- Dirt bin of a floor sweeper: slides out rearward, is carried, emptied and washed.
- Datum: floor under drive axle; x forward, z up.
- Runners: 8 mm plates, inner faces y ±259, tops z 82, x −380 to the stop at −108. Rollers reach y ±289.
- Front plate, riveted on: 5 mm, face from x 52, z 32 to x −10, z 176; window 410 wide, z 108 to 159.
- Suction ring, 90 across, lands on top at x −160, y −140, z 176, over a strainer (44 hole, 50 rim).
- M12 magnet: top, x −160, y 140.
- Hook studs, M6: flanks, x −124, z 160.
- Carrying handle, 22 high: top, two M6 at x −200 and −80, y 0.
- Lid: 1.5 mm sheet, 170 × 624, sunk in the top at x −312; two M6 at x −357 and −267, y 0.
- Bumper rail: riveted round the tail, z 138.
- Room: z 50 to 179; x to −500; y ±400, but ±250 ahead of x −108. A notch over the tail, y ±120 and up to z 204, lets handle and fingers through; ahead of it the handle has room up to z 209.
- 6 kg of sand, 3.5 litres.
- 600 yearly.

This is a large closed box with a mouth, so I rotomould it in HDPE with 4 mm walls: no core, no seams to leak, and it can be washed. The openings are routed afterwards.

A wide pan lies behind the wheels; a narrower tongue, 470 mm wide, reaches forward and carries the sloping front plate. The mouth's lower edge stands 45 mm above the inner floor, so 3.5 litres stay far below it.

Two channels, 42 mm wide, take runners and rollers. Their sides flare by 5°, for release from the mould and an easy start on the runners. Four beads, 6 mm deep, stiffen the floor between them.

The top has two hatches of 148 × 281 mm for emptying and washing, with a 40 mm bridge between them for the lid's screws. A 22 mm deep trough at the tail lets fingers pull it out. A 24 mm well gives them room under a carrying handle.

The model, in FreeCAD:

```python
"""Hopper."""

import math

import FreeCAD as App
import Part
from FreeCAD import Vector


def both_sides(half, axis=1):
    """Corners of one half, and their mirror image in that coordinate."""
    return [*half, *(tuple(-v if k == axis else v for k, v in enumerate(c)) for c in reversed(half))]


REAR_CORNER, REAR_CORNER_R = (-348, 274), 100  # plan at the waist: corner centres and radii
TAIL_R = 1800  # bow of the tail
TAIL_HUB_X = REAR_CORNER[0] + math.sqrt((TAIL_R - REAR_CORNER_R) ** 2 - REAR_CORNER[1] ** 2)
SIDE_Y = REAR_CORNER[1] + REAR_CORNER_R
SKIRT_OUT = 4
SWELL = 10
SILL_Z = 55
HOPPER_TOP_Z = 176
FLARE_Y, FLARE_R = 397, (133, 155)
FLANK_Y = SIDE_Y + SKIRT_OUT + SWELL
HOPPER_WALL, HOPPER_BILGE, HOPPER_FRONT_X = 4, 42, -108
RAMP = ((52, 32), (-10, HOPPER_TOP_Z))
RAMP_T = 5
TONGUE_Y, NOSE_Z, CHIN_X = 235, 72, -8  # the tongue carries the ramp (the front plate) between the wheels; its chin clears a mop that hangs on the ramp's back
MOUTH_W = 410
MOUTH_Z = (104, 158)
RAMP_RIVETS = [(y, 70) for y in (-200, -100, 0, 100, 200)] + [(y, 120) for y in (-216, 216)]
BOW_X = -140
BOW_SCREWS = 120
BOW_WELL, BOW_WELL_DEPTH = (64, 84, 12), 24  # room for the fingers under the carrying handle
HOPPER_BEADS, BEAD_X, BEAD, BEAD_DEPTH = (-170, -60, 60, 170), -265, (250, 20, 8), 6
HATCH_X = -312
HATCH_Z = HOPPER_TOP_Z - BEAD_DEPTH  # the floor of the recess in which the hopper's lid lies
HATCH = (176, 630, 30)
HATCH_RIM = 14
HATCH_BRIDGE, HATCH_SCREWS = 40, [(HATCH_X + u, 0) for u in (-45, 45)]  # two thumb screws hold its lid to a bridge
TROUGH_X, TROUGH, TROUGH_DEPTH = -443, (18, 140, 8), 22  # fingers draw it out by this trough
CHANNEL_Y, CHANNEL_END_X, RUNNER_Z = (256, 298), -392, (48, 82)  # the runners lie in channels in its floor
OUTLET_AT = (-160, -140)
HOPPER_OUTLET_D = 44
STRAINER_SEAT = (51, 1)  # the strainer's rim lies sunk in the roof
REAR_BUMPER_Z = 138
REAR_BUMPER_END_X = -170
LATCH_STUD = (-124, 160)
HOPPER_SENSOR = (-160, 140)
RIVET_HOLE = 4.1
PLAN_VIEW = App.Rotation()
FRONT_VIEW, SIDE_VIEW = App.Rotation(Vector(1, 1, 1), 120), App.Rotation(Vector(1, 0, 0), 90)  # profiles in (y, z) and (x, z)
SIDES = (1, -1)
UP = Vector(0, 0, 1)


def tan(degrees):
    return math.tan(math.radians(degrees))


def line(a, b):
    return Part.LineSegment(a, b).toShape()


def arc(a, b, c):
    return Part.Arc(a, b, c).toShape()


def outline(corners, grow=0.0):
    """The face inside corners (u, v, radius), grown by grow."""
    area = sum(a[0] * b[1] - b[0] * a[1] for a, b in zip(corners, [*corners[1:], corners[0]]))
    if area < 0:
        corners = corners[::-1]
    points = [Vector(c[0], c[1], 0) for c in corners]
    stops = []
    for k, point in enumerate(points):
        ahead = (points[(k + 1) % len(points)] - point).normalize()
        behind = (point - points[k - 1]).normalize()
        turn = math.atan2(behind.cross(ahead).z, behind.dot(ahead))
        outward = (behind + ahead).normalize().cross(UP)
        spot = point + outward * (grow / math.cos(turn / 2))
        if corners[k][2]:
            radius = corners[k][2] + math.copysign(1, turn) * grow
            reach = radius * abs(math.tan(turn / 2))
            middle = spot - outward * math.copysign(radius / math.cos(turn / 2) - radius, turn)
            stops.append((spot - behind * reach, middle, spot + ahead * reach))
        else:
            stops.append((spot,))
    edges = []
    for k, stop in enumerate(stops):
        if len(stop) == 3:
            edges.append(arc(*stop))
        after = stops[(k + 1) % len(stops)][0]
        if (after - stop[-1]).Length > 1e-5:
            edges.append(line(stop[-1], after))
    return Part.Face(Part.Wire(edges))


def prism(face, view, start, end):
    """The face, turned into the view and drawn along its normal from start to end."""
    solid = face.translated(UP * start).extrude(UP * (end - start))
    return solid.transformed(App.Placement(Vector(0, 0, 0), view).toMatrix())


def creases(part):
    """The edges at which two faces meet at an angle."""
    found = []
    for edge in part.Edges:
        faces = part.ancestorsOfType(edge, Part.Face)
        if len(faces) == 2:
            middle = edge.valueAt(edge.getParameterByLength(edge.Length / 2))
            a, b = [f.normalAt(*f.Surface.parameter(middle)) for f in faces]
            if a.dot(b) < 0.998:
                found.append(edge)
    return found


def bow(out):
    """The tail end of the plan, from flank to flank: a corner, the bow and the other corner."""
    centre, hub = Vector(*REAR_CORNER, 0), Vector(TAIL_HUB_X, 0, 0)
    ray, flank = (centre - hub).normalize(), Vector(0, 1, 0)
    left = [centre + d * (REAR_CORNER_R + out) for d in (flank, (flank + ray).normalize(), ray)]
    right = [Vector(p.x, -p.y, 0) for p in reversed(left)]
    return [arc(*left), arc(left[2], hub - Vector(TAIL_R + out, 0, 0), right[0]), arc(*right)]


def ogee(a, b):
    """Two arcs that lead from a to b, both ends along X."""
    middle = (a + b) * 0.5
    chord = middle - a
    radius = chord.dot(chord) / (2 * chord.y)
    hub = a + Vector(0, radius, 0)
    on_arc = hub + ((a - hub) + (middle - hub)).normalize() * abs(radius)
    return [arc(a, on_arc, middle), arc(middle, a + b - on_arc, b)]


def dish(spot, floor, flare, wall, depth=30, down=False):
    """A flared recess with rounded corners; the middle of its floor lies on the spot, and it opens upward or down."""
    width, height, radius = floor
    corners = both_sides([(width / 2, -height / 2, radius), (width / 2, height / 2, radius)], 0)
    grow = wall * tan((90 - flare) / 2)
    wires = []
    for rise, more in ((-wall, grow), (depth, grow + (depth + wall) * tan(flare))):
        wires.append(outline(corners, more).OuterWire.translated(UP * rise))
    tool = Part.makeLoft(wires, True, True)
    tool = tool.makeFillet(2 + wall, [e for e in tool.Edges if e.CenterOfMass.z < 1 - wall])
    turn = App.Rotation(Vector(1, 0, 0), 180 if down else 0)
    return tool.transformed(App.Placement(spot, turn).toMatrix())


def hopper_plan(out=0.0):
    """The pan behind the wheels, with the foot of the arch's flare."""
    x = HOPPER_FRONT_X + out
    edges = bow(SKIRT_OUT + SWELL + out)
    for side in SIDES:
        a = Vector(-FLARE_R[1] - 13, side * (FLANK_Y + out), 0)
        b = Vector(-FLARE_R[0] + 8, side * (FLARE_Y + out), 0)
        edges += [line(Vector(REAR_CORNER[0], a.y, 0), a), *ogee(a, b), line(b, Vector(x, b.y, 0))]
    edges.append(line(Vector(x, FLARE_Y + out, 0), Vector(x, -FLARE_Y - out, 0)))
    return Part.Face(Part.Wire(edges))


def on_ramp(z, ahead):
    """The point (x, z) at that height which lies so far ahead of the ramp's face."""
    (xa, za), (xb, zb) = RAMP
    return xa + ((z - za) * (xb - xa) + ahead * math.dist(*RAMP)) / (zb - za), z


def hopper_form(wall=0.0):
    low, high = SILL_Z + wall, HOPPER_TOP_Z - wall
    front_x, tongue_y = HOPPER_FRONT_X - wall, TONGUE_Y - wall
    tongue = [(HOPPER_FRONT_X - 40, SILL_Z, 0), (CHIN_X, SILL_Z, 30), (*on_ramp(NOSE_Z, -RAMP_T), 12), (*on_ramp(HOPPER_TOP_Z, -RAMP_T), 0), (HOPPER_FRONT_X - 40, HOPPER_TOP_Z, 0)]
    channel = (2 * (HOPPER_FRONT_X - CHANNEL_END_X), CHANNEL_Y[1] - CHANNEL_Y[0], 12)

    form = prism(hopper_plan(-wall), PLAN_VIEW, low, high)
    bilge = [e for e in form.Edges if e.CenterOfMass.z < low + 1 and e.CenterOfMass.x < front_x - 1]
    form = form.makeFillet(HOPPER_BILGE - wall, bilge)
    form = form.fuse(prism(outline(tongue, -wall), SIDE_VIEW, -tongue_y, tongue_y)).removeSplitter()
    # upright edges between the pan and the tongue
    nooks = [e for e in form.Edges if abs(e.CenterOfMass.x - front_x) < 0.1 and abs(abs(e.CenterOfMass.y) - tongue_y) < 0.1]
    form = form.makeFillet(8 + wall, nooks)
    form = form.makeFillet(8 - wall, [e for e in creases(form) if e.CenterOfMass.z < high - 1])

    dishes = []
    for side in SIDES:
        dishes.append(dish(Vector(HOPPER_FRONT_X, side * sum(CHANNEL_Y) / 2, RUNNER_Z[1]), channel, 5, wall, 40, down=True))
    for y in HOPPER_BEADS:  # stiffening beads in the floor
        dishes.append(dish(Vector(BEAD_X, y, SILL_Z + BEAD_DEPTH), BEAD, 50, wall, 10, down=True))
    dishes.append(dish(Vector(HATCH_X, 0, HATCH_Z), HATCH, 50, wall, 10))
    dishes.append(dish(Vector(TROUGH_X, 0, HOPPER_TOP_Z - TROUGH_DEPTH), TROUGH, 10, wall))
    dishes.append(dish(Vector(BOW_X, 0, HOPPER_TOP_Z - BOW_WELL_DEPTH), BOW_WELL, 10, wall))
    for tool in dishes:
        form = form.cut(tool)
    return form.makeFillet(2 if wall else 5, creases(form))


def cutters(holes):
    """Solids for holes given as (point on the face, way out, diameter, depth)."""
    return [Part.makeCylinder(d / 2, depth + 3, spot - way * depth, way) for spot, way, d, depth in holes]


def latch_studs():
    return [(Vector(LATCH_STUD[0], side * FLARE_Y, LATCH_STUD[1]), Vector(0, side, 0)) for side in SIDES]


def rail_rivets():
    """Points on the skin at the rivets of the rear bumper's rail, and the way out."""
    x = REAR_BUMPER_END_X + 0.3 * (REAR_CORNER[0] - REAR_BUMPER_END_X)
    rivets = [(Vector(x, side * FLANK_Y, REAR_BUMPER_Z), Vector(0, side, 0)) for side in SIDES]
    half = math.asin(REAR_CORNER[1] / (TAIL_R - REAR_CORNER_R))
    for t in (0.12, 0.5, 0.88):
        angle = half * (1 - 2 * t)
        way = Vector(-math.cos(angle), math.sin(angle), 0)
        rivets.append((Vector(TAIL_HUB_X, 0, REAR_BUMPER_Z) + way * (TAIL_R + SKIRT_OUT + SWELL), way))
    return rivets


def roof_nuts():
    """The hopper's rivet nuts for its handle and for its lid."""
    return [(Vector(BOW_X + k * BOW_SCREWS / 2, 0, HOPPER_TOP_Z), UP) for k in SIDES] + [(Vector(x, y, HATCH_Z), UP) for x, y in HATCH_SCREWS]


def ramp_rivets():
    """On the ramp's back."""
    (xa, za), (xb, zb) = RAMP
    along = Vector(xb - xa, 0, zb - za).normalize()
    way = Vector(zb - za, 0, xa - xb).normalize()
    return [(Vector(xa, y, za) + along * v - way * RAMP_T, way) for y, v in RAMP_RIVETS]


def hopper_holes():
    holes = [(spot, way, 9, 6) for spot, way in latch_studs() + roof_nuts()] + [(Vector(*HOPPER_SENSOR, HOPPER_TOP_Z), UP, 12.5, 6)]
    return holes + [(spot, way, RIVET_HOLE, 6) for spot, way in rail_rivets() + ramp_rivets()]


def hopper_mouth():
    return outline(both_sides([(MOUTH_W / 2, MOUTH_Z[0], 12), (MOUTH_W / 2, MOUTH_Z[1], 12)], 0))


def hatch_openings():
    """One to each side of the bridge."""
    u, v = HATCH[0] / 2 - HATCH_RIM, HATCH[1] / 2 - HATCH_RIM
    return [outline([(HATCH_X + a, side * b, HATCH[2] - HATCH_RIM) for a, b in both_sides([(u, HATCH_BRIDGE / 2), (u, v)], 0)]) for side in SIDES]


outlet = cutters([(Vector(*OUTLET_AT, HOPPER_TOP_Z), UP, *size) for size in ((HOPPER_OUTLET_D, 8), STRAINER_SEAT)])
hatches = [prism(opening, PLAN_VIEW, HATCH_Z - HOPPER_WALL - 2, HATCH_Z + 2) for opening in hatch_openings()]
mouth = prism(hopper_mouth(), FRONT_VIEW, on_ramp(MOUTH_Z[1], -RAMP_T - HOPPER_WALL - 2)[0], RAMP[0][0])

shell = hopper_form().cut(hopper_form(HOPPER_WALL))
result = shell.cut([*cutters(hopper_holes()), *outlet, *hatches, mouth])
Part.show(result)
```
